Once a turn, a toothed pulley must tell an inductive switch where its zero is. This is the target that the switch sees. Heights are from the underside of the pulley's toothed rim, radii from its axis.

- Fixing: two M2.5 threads, 6 deep, in the rim's underside, at 28.6 mm out and 4 mm to each side of the radius.
- The pulley's hub below the rim is 48.5 mm in diameter.
- Switch: its flat face lies at -2.5, centred at radius 37.5. It sees steel up to 2 mm away.
- The belt's lower edge runs at +0.5, out to radius 35.2.
- A fixed rod passes at radius 40.4.
- Nothing may stand below the target's own underside.
- Speed: up to 600 rpm.
- Dust and oil mist.
- 400 a year.

There are only 2.5 mm between rim and switch, so the target is a flat plate. At 2 mm thick it leaves a 0.5 mm gap, well inside the switch's range of 2, and stays 0.5 mm under the belt.

It starts 24.6 mm from the axis, just clear of the hub, and is 16 mm wide there for its two screws. It narrows toward the tip at 39.5 mm, but is still 11 mm wide over the switch's centre. The tip's corners clear the fixed rod by over 0.6 mm.

The screw holes are countersunk from below. The M2.5 heads need 1.35 mm of the thickness, so nothing reaches down to the switch.

Mild steel gives an inductive switch its full range, which aluminium would not. A flat outline suits laser cutting, followed by drilling, countersinking and zinc plating against rust.

The part in build123d (millimetres):

```python
"""Home flag. z = 0 is its own underside, so the underside of the pulley's rim lies at z = 2; the pulley's axis is the z axis."""

from typing import NamedTuple
from build123d import *

class Drilling(NamedTuple):
    """A hole that starts at a point and runs one way. head: (diameter, depth) of a counterbore; sink: diameter of a countersink."""
    at: tuple
    way: tuple
    d: float
    depth: float
    thread: float = 0
    thread_depth: float = 0
    head: tuple = (0, 0)
    sink: float = 0
    flat: bool = False
    reamed: bool = False


CLEARANCE = {2.5: 2.9, 3: 3.4, 4: 4.5, 5: 5.5, 6: 6.6}
SUNK_HEAD = 2.24
UP = (0, 0, 1)
FLAG_T = 2
FLAG_SCREW = (28.6, 4)
FLAG_OUTLINE = [(24.6, -8, 1), (32.5, -8, 1), (39.5, -4.5, 1), (39.5, 4.5, 1), (32.5, 8, 1), (24.6, 8, 1)]
FLAG_HOLES = [Drilling((FLAG_SCREW[0], k * FLAG_SCREW[1], 0), UP, CLEARANCE[2.5], FLAG_T, sink=2.5 * SUNK_HEAD) for k in (-1, 1)]


def outline(points, plane=Plane.XY):
    """A sketch through points (x, y) or (x, y, corner radius)."""
    with BuildSketch(plane) as sketch:
        Polygon(*(p[:2] for p in points), align=None)
        for x, y, r in (p for p in points if len(p) > 2 and p[2]):
            fillet(sketch.vertices().sort_by_distance((x, y, 0))[0], r)
    return sketch.sketch


def drill(*holes):
    """Cuts holes with their counterbores, countersinks, threads and drill points."""
    for h in holes:
        steps = [(d / 2, deep) for d, deep in (h.head, (h.thread, h.thread_depth)) if d]
        steps += [(h.d / 2, h.depth)] * (not steps or steps[-1][1] < h.depth)
        wall = [(r, z) for (r, deep), start in zip(steps, [0] + [s[1] for s in steps]) for z in (start, deep)]
        if h.sink:
            wall[:1] = [(h.sink / 2, 0), (wall[0][0], h.sink / 2 - wall[0][0])]
        axis = Plane(h.at, z_dir=h.way)
        section = Plane(h.at, x_dir=axis.x_dir, z_dir=-axis.y_dir)
        revolve(outline([(0, 0), *wall, (0, h.depth + (0 if h.flat else 0.3 * h.d))], section), Axis(h.at, h.way), mode=Mode.SUBTRACT)


with BuildPart() as flag:
    extrude(outline(FLAG_OUTLINE), FLAG_T)
    drill(*FLAG_HOLES)

result = flag.part
```
